The head of a glass lifter tilts on a bracket with two side cheeks. This part joins the cheeks along their front edges. Datum: the tilt pin's axis, with the head upright; left and right are as seen from the front.

- The cheeks' inner faces are 322 mm apart.
- Their front edges run upright 110 mm ahead of the pin, from 51 mm below it to 150 mm above. They then slope to a point 180 mm ahead and 310 mm above.
- There the part meets the rear face of a mounting plate that starts 302 mm above the pin.
- The fixed arm's nose lies inside, and comes up to 84 mm ahead of the pin.
- With the head flat, an off-centre pane twists the bracket with up to 785 N m.
- A tilt switch on the front needs M6 threads 105 mm above the pin, 96 and 144 mm right of the middle.
- A cable with a 22 mm grommet enters the sloping part, 70 mm left of the middle.
- 200 a year.

Two separate cheeks would twist against each other when a flat pane hangs off centre. A plate welded to both along their full front edge ties them together, and it also covers the gap.

It is one piece of 6 mm S235, laser-cut and bent once by about 24° so that it follows the cheeks' edges. The inside radius is 8 mm. The plate is 322 mm wide and fits between the cheeks with its front face flush with their edges. Its thickness lies inward, so its inner face is 104 mm ahead of the pin and clears the arm's nose by 20 mm.

The top edge ends 8 mm above the mounting plate's lower edge, where the two are welded.

Six millimetres gives the tilt switch's M6 screws a full diameter of thread. The 22 mm cable hole lies 118 mm up the slope from the bend.

The model, in CadQuery:

```python
"""Apron. The origin is on the tilt pin's axis, midway between the cheeks; x runs to the rear, y up and z to the right, as seen from the front."""

import math
import cadquery as cq

SIDES = (-1, 1)
SLEEVE_HALF = 155
BUSH_FLANGE = (60, 5)
CHEEK_X, APRON_T = SLEEVE_HALF + BUSH_FLANGE[1] + 1, 6
RING_PLATE_U, APRON_KNEE, APRON_TOP, CHEEK_R = -180, (-110, 150), 310, 51
TILT_SWITCH_AT = (120, 105)
TILT_SWITCH_EAR = 24
APRON_LEAD = (-70, 118)  # where the cable enters the apron: across, and up its slope from the bend
COLUMN_BORE = 22
BEND_R = 8  # inside the bend

LEAN = math.atan2(APRON_KNEE[0] - RING_PLATE_U, APRON_TOP - APRON_KNEE[1])
FRONT_X = APRON_KNEE[0] + APRON_T
OUTER_KNEE = (FRONT_X, APRON_KNEE[1] + APRON_T * math.tan(LEAN / 2))
OUTER_TOP = (RING_PLATE_U + APRON_T * math.cos(LEAN), APRON_TOP + APRON_T * math.sin(LEAN))

# the bent strip
apron = (
    cq.Workplane("XY")
    .polyline([
        (FRONT_X, -CHEEK_R),
        OUTER_KNEE,
        OUTER_TOP,
        (RING_PLATE_U, APRON_TOP),
        APRON_KNEE,
        (APRON_KNEE[0], -CHEEK_R),
    ])
    .close()
    .extrude(CHEEK_X, both=True)
    .edges(cq.selectors.NearestToPointSelector((*APRON_KNEE, 0)))
    .fillet(BEND_R)
    .edges(cq.selectors.NearestToPointSelector((*OUTER_KNEE, 0)))
    .fillet(BEND_R + APRON_T)
)

# the cable's hole, square to the slope; the plane's x runs across and its y up the slope
slope = cq.Plane(
    origin=(*APRON_KNEE, 0),
    xDir=(0, 0, 1),
    normal=(-math.cos(LEAN), -math.sin(LEAN), 0),
)
apron = (
    apron.copyWorkplane(cq.Workplane(slope))
    .pushPoints([APRON_LEAD])
    .hole(COLUMN_BORE, APRON_T)
)

# the tilt switch's screw holes
result = (
    apron.copyWorkplane(cq.Workplane("YZ", origin=(FRONT_X, 0, 0)))
    .pushPoints([(TILT_SWITCH_AT[1], TILT_SWITCH_AT[0] + s * TILT_SWITCH_EAR) for s in SIDES])
    .hole(6, APRON_T)
)
```
